This latch holds a circuit breaker's spring-loaded cradle until a smaller secondary latch lets it go. It turns on a 4 mm pin, in a 2.2 mm gap between sleeves. Positions are from that pin, in mm toward the line end, then the front:

- The cradle's nose, 2 mm thick, has its edge at 4.7, 7.1. It pushes forward with up to 71 N, and 1.2 mm of it must be held.
- Once free, the cradle's flank (radius 31.3 about 36, 5.5) must hold the latch 9° aside.
- The secondary latch comes from the load end. Its tip is at −4.5 and its front face at 15.1. It must overlap by 0.8 mm, and releases by moving toward the panel.
- A return spring, 3.2 mm inside, presses toward the line end at −2.9, 19.9.

Pivot and latch faces are greased. They must keep their edges for 10,000 trips. Yearly quantity: 100,000.

The latch must hold 71 N and still let go to a light touch, so it works as a lever. The nose pushes on the hook about 5.6 mm from the pivot, and the secondary latch holds at 14.7 mm. It therefore carries only 71 × 5.6/14.7 = 27 N. The nose's push itself turns the hook open once the secondary latch has gone.

The hook reaches 1.2 mm over the nose, and a 9° swing just clears it. The face above the hook is shaped to ride on the cradle's flank at that angle.

A step 0.8 mm high meets the secondary latch's tip. Above it, a 2.5 mm lip rests on that latch's front face, which fixes the overlap without adjustment. A spigot 2 mm high and 2.5 mm long centres the spring.

The piece is pierced and blanked from 2 mm DC01. Case hardening to 0.3 mm protects the edges and leaves a tough core of 1.4 mm. The bore is 4.1 mm.

The part in CadQuery (millimetres):

```python
"""Primary latch."""

import math

import cadquery as cq

CRADLE_AT = cq.Vector(82, 50)
CRADLE_T = 2
PLAY = 0.1
PIN_D = 4
FLANK_R, NOSE_ANGLE, HOOK_SLOPE, HOOK_BITE, LATCH_SWING = 31.3, 177, 2, 1.2, 9  # the nose throws the hook off up to a friction of 0.5
LATCH_AT = cq.Vector(46, 44.5)
TRIP_AT = cq.Vector(26.5, 59)
CATCH_L = 15
CATCH_T = 1.2
CATCH_BITE = 0.8
LIP_L = 2.5
LATCH_SPRING_Z, LATCH_SPRING_L = 5.4, 16.6


def turned(angle, x, y=0):
    a = math.radians(angle)
    return cq.Vector(x * math.cos(a) - y * math.sin(a), x * math.sin(a) + y * math.cos(a))


def corner(v, *radius):
    return (v.x, v.y, *radius)


NOSE_AT = CRADLE_AT + turned(NOSE_ANGLE, FLANK_R)


def outline(corners):
    """A sketch from (x, y) or (x, y, radius) corners."""
    points = [c[:2] for c in corners]
    face = cq.Sketch().polygon(points + points[:1])
    for x, y, radius in [c for c in corners if len(c) == 3]:
        face = face.reset().vertices(cq.selectors.NearestToPointSelector((x, y, 0))).fillet(radius)
    return face.reset()


def latch_outline():
    """About its pivot: hook, a face that rides on the tripped cradle, spring spigot, and the lip and nose that lie on the secondary latch."""
    nose, (x, z) = NOSE_AT - LATCH_AT, corner(TRIP_AT - LATCH_AT)
    tip, seat, spring, end, lip = nose + turned(HOOK_SLOPE, HOOK_BITE), x + LATCH_SPRING_L, z + LATCH_SPRING_Z, x + CATCH_L, z + CATCH_T / 2
    face = []
    for a, r in ((11, 20), (21, 1)):
        v = CRADLE_AT + turned(NOSE_ANGLE - a, FLANK_R + 0.2) - LATCH_AT
        face.append(corner(turned(-LATCH_SWING, v.x, v.y), r))
    return [(-4.3, -4.3, 4), (5, -4.3, 4), corner(nose + turned(HOOK_SLOPE, -1.5), 1), corner(tip), *face, (4, spring + 2.3, 2),
            (seat, spring + 2.3), (seat, spring + 1), (seat - 2.5, spring + 1, 0.6), (seat - 2.5, spring - 1, 0.6), (seat, spring - 1), (seat, spring - 3.05),
            (end - LIP_L, spring - 3.05, 0.6), (end - LIP_L, lip), (end, lip), (end, lip - CATCH_BITE), (end + 3.6, lip - CATCH_BITE, 1), (end + 3.6, 10.5, 2), (-4.3, 7, 3)]


corners = latch_outline()
blank = outline(corners).circle((PIN_D + PLAY) / 2, mode="s")

result = cq.Workplane("XZ").placeSketch(blank).extrude(CRADLE_T / 2, both=True)
```
